Design the axle for a 180 mm drive wheel, 200 a year. All positions run inward from the face where the wheel's hub seats.

- Hub: 20 mm pilot bore, 8 mm deep, on the outer side of that face; six M6 screws on a 40 mm circle.
- Shaft seal for 35 mm: 15 to 22 mm.
- Two 6206 bearings (30 mm bore): 25 to 41 and 55 to 71 mm. The axle must locate their inner rings.
- Gearbox with a hollow 25 mm output and an 8 mm keyway: 85 to 185 mm.
- Encoder with a blind 12 mm bore: 185 to 206 mm.

The tyre's middle is at 15 mm. It carries up to 1,250 N, plus 750 N sideways at the floor in turns. Torque is 43 N m, with 100 N m peaks. The bearings go on from the gearbox end.

Everything inboard goes on from one end, so the diameters step down that way: 35 mm for the seal, 30 for the bearings, 25 for the gearbox and 12 for the encoder. The step at 25 mm stops the outer bearing, and a circlip groove at 71 mm holds the inner one.

Bending is 1,250 N × 18 mm plus 750 N × 90 mm, or 90 N m: 34 MPa on the 30 mm seat. A keyway for an 8 × 7 × 40 key carries the torque; at 100 N m the key's flank sees about 83 MPa.

The wheel end is a solid flange, 56 by 10 mm, with six M6 threads and a 20 mm pilot, so the wheel comes off without touching the bearings. The threads reach in to a radius of 17 mm, and a plain 35 mm journal behind the flange has 17.5, so a tap that runs through would cut 0.5 mm into it. A neck of 33 mm diameter from 10 to 15 mm, where the seal begins, clears the tap by 0.5 mm. Bending in the neck is at most 750 N × 90 mm plus 1,250 N × 5 mm, or 74 N m: 21 MPa, less than on the bearing seat. The axle is turned from C45 between chuck and centre, and the bearing and seal seats are ground. A 10 mm hole in the outer end takes a puller's point.

CAD program (CadQuery, mm):

```python
"""Axle. z runs outward from the robot's middle; the hub seats at z = 330, and the brief's positions count back from there."""

import cadquery as cq

WHEEL_W = 50
TRACK = 630
HUB_PCD = 40
ROCKER_X = 245
ROCKER_T = 20
WHEEL_BEARING = (30, 62, 16)
FLANGE_T = 10
HOUSING_X = ROCKER_X + ROCKER_T
BEARING_X, SPACER_L = HOUSING_X - 6, 14
SHOULDER_X = BEARING_X + 2 * WHEEL_BEARING[2] + SPACER_L
HUB_X = (TRACK + WHEEL_W) / 2 - 10  # where the hub seats on the axle
KEY_W, KEY_H, KEY_DEEP, KEYED_D = 8, 7, 4, 25  # DIN 6885 and its shaft
AXLE_KEY, AXLE_KEY_X, STUB_D = 40, 190, 12
STUB_L = 20
DRIVE = dict(thick=80, flange=20)
ENCODER_X = ROCKER_X - DRIVE["flange"] - DRIVE["thick"]


def contour(steps):
    """The (diameter, z) corners of a turned outline; a third number chamfers that corner."""
    corners = []
    for k, (d, z, *size) in enumerate(steps):
        if not size:
            corners.append((d, z))
            continue
        for other in (steps[k - 1], steps[(k + 1) % len(steps)]):
            way = cq.Vector((other[0] - d) / 2, other[1] - z, 0).normalized() * size[0]
            corners.append((round(d + 2 * way.x, 3), round(z + way.y, 3)))
    return corners


SHAFT_GROOVE = (28.6, 1.6)
STUB_X, AXLE_END, AXLE_FLANGE, AXLE_PILOT = ENCODER_X - STUB_L, HUB_X + 8, 56, 20
AXLE_SEAT, AXLE_SEAL = WHEEL_BEARING[0] + 0.01, 35  # k5 and h9, both ground
AXLE_HOLE = (10, 8)  # takes a puller's point
AXLE_NECK = (33, 5)  # behind the flange, where the tap for the wheel's screws runs out
AXLE = [
    (0, STUB_X),
    (STUB_D, STUB_X, 0.5),
    (STUB_D, ENCODER_X + 5),
    (KEYED_D - 0.02, ENCODER_X + 5, 1),
    (KEYED_D - 0.02, BEARING_X - 5),
    (AXLE_SEAT, BEARING_X - 5, 1),
    (AXLE_SEAT, BEARING_X - SHAFT_GROOVE[1]),
    (SHAFT_GROOVE[0], BEARING_X - SHAFT_GROOVE[1]),
    (SHAFT_GROOVE[0], BEARING_X),
    (AXLE_SEAT, BEARING_X),
    (AXLE_SEAT, SHOULDER_X),
    (AXLE_SEAL, SHOULDER_X, 0.5),
    (AXLE_SEAL, HUB_X - FLANGE_T - AXLE_NECK[1]),
    (AXLE_NECK[0], HUB_X - FLANGE_T - AXLE_NECK[1]),
    (AXLE_NECK[0], HUB_X - FLANGE_T),
    (AXLE_FLANGE, HUB_X - FLANGE_T, 0.5),
    (AXLE_FLANGE, HUB_X, 0.5),
    (AXLE_PILOT - 0.03, HUB_X),
    (AXLE_PILOT - 0.03, AXLE_END, 0.8),
    (0, AXLE_END),
]

axle = (
    cq.Workplane("XZ")
    .polyline([(d / 2, z) for d, z in contour(AXLE)])
    .close()
    .revolve(360, (0, 0), (0, 1))
)

# The floor of a keyway in a shaft.
key_seat = cq.Plane(origin=(KEYED_D / 2 - KEY_DEEP, 0, AXLE_KEY_X), xDir=(0, 0, 1), normal=(1, 0, 0))
keyway = cq.Workplane(key_seat).slot2D(AXLE_KEY, KEY_W).extrude(KEY_H)

wheel_holes = (
    cq.Workplane("XY", origin=(0, 0, HUB_X))
    .polarArray(HUB_PCD / 2, 0, 360, 6)
    .circle(6 / 2)
    .extrude(-FLANGE_T)
)
puller_hole = cq.Workplane("XY", origin=(0, 0, AXLE_END)).circle(AXLE_HOLE[0] / 2).extrude(-AXLE_HOLE[1])

result = axle.cut(keyway).cut(wheel_holes).cut(puller_hole)
```
